A getter pump's cartridge stands 10.4 mm above a ring on its flange, and three of these parts bridge that gap. They sit 42 mm from the pump's axis, 120° apart, on a land that runs from 39 to 45 mm radius. Both plates are 2 mm thick with countersunk holes for M2.5 × 6 screws, which are vented by a 0.6 mm bore and reach 4.3 mm past the plate. A fourth hangs under a deck plate with the same hole and presents a face 10.4 mm lower, to which an M2.5 screw entering 4.2 mm fixes a wire clip. The cartridge weighs about 0.75 kg and may hang sideways, which puts up to about 5 N along one of them. The parts live in ultra-high vacuum and are baked at 450 °C; 800 are needed a year.

The load is only 5 N, so the screws and the land set the size. I turn the part from 316L bar, which bears the bake and cleans well, and mill a hexagon on it.

The hexagon is 4.5 mm across flats, leaving 1 mm of wall outside the M2.5 thread, and a spanner can hold it while the screws are tightened. At one end a round foot of 5.5 mm, 2.2 mm high, uses nearly all of the 6 mm land and gives a broader seat.

The thread runs right through. Two screws take 4.3 mm each of the 10.4 mm length, so their tips stay 1.8 mm apart. The space between the tips empties through the bore of the countersunk screws; plain ones would shut gas in there and spoil the vacuum. A through hole also has no blind bottom to trap washing fluid. One pattern serves all four places, since the fourth needs the same length and thread.

The model, in CadQuery:

```python
"""Standoff."""

import math

import cadquery as cq

POST_M = 2.5
STANDOFF_AF, STANDOFF_H, FOOT_D, FOOT_H = 4.5, 10.4, 5.5, 2.2

foot = cq.Workplane("XY").circle(FOOT_D / 2).extrude(FOOT_H)

standoff = (
    cq.Workplane("XY")
    .polygon(6, STANDOFF_AF / math.cos(math.pi / 6))
    .extrude(STANDOFF_H)
    .union(foot)
    .faces(">Z")
    .workplane(origin=(0, 0, STANDOFF_H))
    .hole(POST_M)
)

result = standoff
```
